Two of these, on the jaws of a parallel gripper, pinch a marker for a robot that writes. Customers will ask for other grips within days, so no tooling. z runs from the gripper's back along the marker's axis.

- Jaw: its outer face lies 74 mm from the marker's axis when gripping. It is 54 mm wide, from z = 48.5 to 97.5, with two M6 threads 11 mm deep at z = 58 and 88.
- The gripper's body ends at z = 98 and must be cleared.
- Marker: 18 mm thick from z = 104 to 179, its tip at z = 229. It must not tilt while writing.
- The jaws can close 5 mm further each, for thinner pens.
- Grip force 74 N, 90 N at most.
- Dry rooms; 6,000 a year.

New shapes without tooling point to printing, and PETG is tough enough for the load. The finger is a 16 mm thick plate on the jaw that bends inward past the gripper and ends in a pad. The pad starts at z = 128, 30 mm clear of the body.

It is printed lying on its side, so the beads run along the finger and bending doesn't pull layers apart. From z = 104 on, the taper lifts that side off the bed, by 8 mm at the tip, so it needs printed support there. Where it leaves the jaw, 90 N at the very tip gives 90 × 80.5 × 6 / (54 × 16²) = 3.1 MPa.

The pad is 50 mm long, to keep the marker from tilting. Its face stops 5 mm from the axis, so the two fingers just meet when the jaws close fully. A groove of 9 mm radius, 4 mm deep, holds the barrel.

Two M6 × 16 screws sit in counterbores up to 10 mm deep, with 6 mm of plastic under their heads and 10 mm of thread in the jaw. The finger tapers to 38 mm at the tip.

CAD program (build123d, mm):

```python
"""Finger."""

from functools import cache
from build123d import *

class Sizes:
    """A set of named sizes."""

    def __init__(self, **sizes):
        vars(self).update(sizes)


PITCH = {2.5: 0.45, 3: 0.5, 4: 0.7, 5: 0.8, 6: 1, 8: 1.25, 12: 1.75}
CLEARANCE = {2.5: 2.9, 3: 3.4, 4: 4.5, 5: 5.5, 6: 6.6, 8: 8.5, 12: 13}
JAW = (11, 54, 49)
JAW_Z = 73
JAW_OPEN = 63
JAW_BOLTS = 30
FINGER_T, FINGER_TIP_W, FINGER_TIP_X, FINGER_KNEE, FINGER_REACH, FINGER_PAD, FINGER_GAP = 16, 38, 37, 120, 178, 50, 5
MARKER_R = 9
BASED = (Align.CENTER, Align.CENTER, Align.MIN)


def holes(places, d, depth, kind="drill", sink=0, counter=None, pitch=None):
    """A pattern of like holes. kind: drill, ream, tap (blind) or tap through; sink: a countersink's diameter; counter: a counterbore's diameter and depth."""
    return Sizes(places=places, d=d, depth=depth, kind=kind, sink=sink, counter=counter, pitch=pitch or PITCH.get(d))


def drill(*patterns):
    """Cuts hole patterns into the part being built."""
    for h in patterns:
        with Locations(*h.places):
            if h.sink:
                CounterSinkHole(h.d / 2, h.sink / 2, h.depth, 90)
            elif h.counter:
                CounterBoreHole(h.d / 2, h.counter[0] / 2, h.counter[1], h.depth)
            else:
                Hole(h.d / 2, h.depth)
            if h.kind == "tap":
                Hole((h.d - h.pitch) / 2, h.depth + 2 * h.pitch)


def jaw_bolt_places(x):
    return [Location(Plane((x, 0, JAW_Z + side * JAW_BOLTS / 2), (0, 1, 0), (1, 0, 0))) for side in (1, -1)]


JAW_BACK = JAW_OPEN + JAW[0]
FINGER_SEAT = JAW_BACK + 6


@cache
def make_finger():
    """Reaches from the jaw round the gripper's front to the marker, which lies in a groove of its pad."""
    back, heel, pad, half, taper = JAW_BACK + FINGER_T, JAW_Z - JAW[2] / 2, FINGER_REACH - FINGER_PAD, JAW[1] / 2, FINGER_KNEE - 16
    with BuildPart() as finger:
        with BuildSketch(Plane.XZ):
            Polygon((JAW_BACK, heel), (back - 9, heel), (back, heel + 14), (back, FINGER_KNEE), (FINGER_TIP_X, FINGER_REACH),
                    (FINGER_GAP, FINGER_REACH), (FINGER_GAP, pad), (JAW_BACK - 18, pad), (JAW_BACK, pad - 18), align=None)
        extrude(amount=half, both=True)
        with BuildSketch(Plane.YZ):
            Polygon((half, 0), (half, taper), (FINGER_TIP_W / 2, FINGER_REACH), (-FINGER_TIP_W / 2, FINGER_REACH), (-half, taper), (-half, 0), align=None)
        extrude(amount=back, mode=Mode.INTERSECT)
        chamfer([e for e in finger.edges() if abs(e.center().Y) > 1 and e.center().X > FINGER_GAP + 1 and abs(e.center().Z - taper) > 0.1], 2)
        Cylinder(MARKER_R, FINGER_REACH, align=BASED, mode=Mode.SUBTRACT)
        drill(holes(jaw_bolt_places(back), CLEARANCE[6], FINGER_T, counter=(11, back - FINGER_SEAT)))
    return finger.part


result = make_finger()
```
